The front idler of a rubber track runs in a fork, and this is one of its two side legs. Take the idler's axis as datum.

- **Bolt:** 19.98 mm across, fixed in the leg.
- **Fork back:** a steel plate 60 high, centred on the axis, its front face 79.2 mm behind it.
- **Inner face:** 50 mm from the idler's middle. The idler itself reaches 48.
- **Track:** wraps the idler with its inner face at a radius of 65.

When a stone jams the track, each leg takes 5.7 kN rearward and 2.75 kN downward at the bolt. Mud packs in around it. We build 1,200 a year.

Seen from the side the leg is a short cantilever, so its depth at the fork back is what counts. I make it 48 deep, which leaves 6 mm above and below on the 60 plate for weld.

The downward load gives 2.75 x 79.2 = 218 N m there. With 8 mm of S235 the modulus is 3,072 mm³, so bending is 71 MPa. Compression adds 5,700 / (48 x 8) = 15 MPa.

The front ends 24 mm beyond the axis with corners of radius 20, far inside the track's wrap and with little for mud to hang on. The hole is 20.5, so the bolt goes in after welding and coating. Its pressure on the hole is 6,330 / (20 x 8) = 40 MPa. Laser cutting makes outline and hole together, and tumbling takes the edges off.

The part in build123d (millimetres):

```python
"""Fork leg."""

from math import dist, pi
from build123d import *

PITCH = 72
LINKS = 45
CARCASS = 19.5
LUG_H = 16
WHEEL_R = 65
SPROCKET_TEETH = 7
SPROCKET_Z = 255
CORD_R = SPROCKET_TEETH * PITCH / (2 * pi)
ROLLER_SINK = 0.5  # the weight presses the rollers into the rubber
ROLLER_Z = WHEEL_R + CARCASS + LUG_H - ROLLER_SINK
FIXED_YS = (96, 1160)
CARRIER_Y, CARRIER_Z = 652, 266
IDLER_Z = 254
EAR_R = 24
PLATE = 8
THICK = 10
BEAM_HOLE_D = 20.5
GUIDE_YS = (925, 1150)
SLIDE_BACK = 50


def outline(points, plane=Plane.XY):
    """A sketch through points (u, v) or (u, v, corner radius)."""
    with BuildSketch() as sketch:
        with BuildLine():
            Polyline([p[:2] for p in points], close=True)
        make_face()
        for p in points:
            if len(p) == 3:
                fillet(sketch.vertices().sort_by_distance((*p[:2], 0))[0], p[2])
    face = sketch.face()
    return plane * (face if face.normal_at().Z > 0 else -face)


def wheel_centres(idler_y):
    return [(0, SPROCKET_Z), (CARRIER_Y, CARRIER_Z - ROLLER_SINK), (idler_y, IDLER_Z), (FIXED_YS[1], ROLLER_Z + ROLLER_SINK), (FIXED_YS[0], ROLLER_Z + ROLLER_SINK)]


def taut_idler_y():
    """Where the idler stands when the track's cords are taut."""
    y = FIXED_YS[1]
    for _ in range(30):
        centres = wheel_centres(y)
        y += (LINKS * PITCH - 2 * pi * CORD_R - sum(map(dist, centres, centres[1:] + centres[:1]))) / 2
    return y


IDLER_Y = taut_idler_y()
AXLE_HOLE = [(0, 0, BEAM_HOLE_D)]
FORK_Y = GUIDE_YS[1] + SLIDE_BACK
FORK_REACH = IDLER_Y - FORK_Y - THICK
FORK_LEG = [(-FORK_REACH, -EAR_R), (EAR_R, -EAR_R, EAR_R - 4), (EAR_R, EAR_R, EAR_R - 4), (-FORK_REACH, EAR_R)]
points = FORK_LEG
thickness = PLATE
holes = AXLE_HOLE

with BuildPart() as part:
    extrude(outline(points), amount=thickness)
    for x, y, d in holes:
        with Locations((x, y, thickness)):
            Hole(d / 2)

result = part.part
```
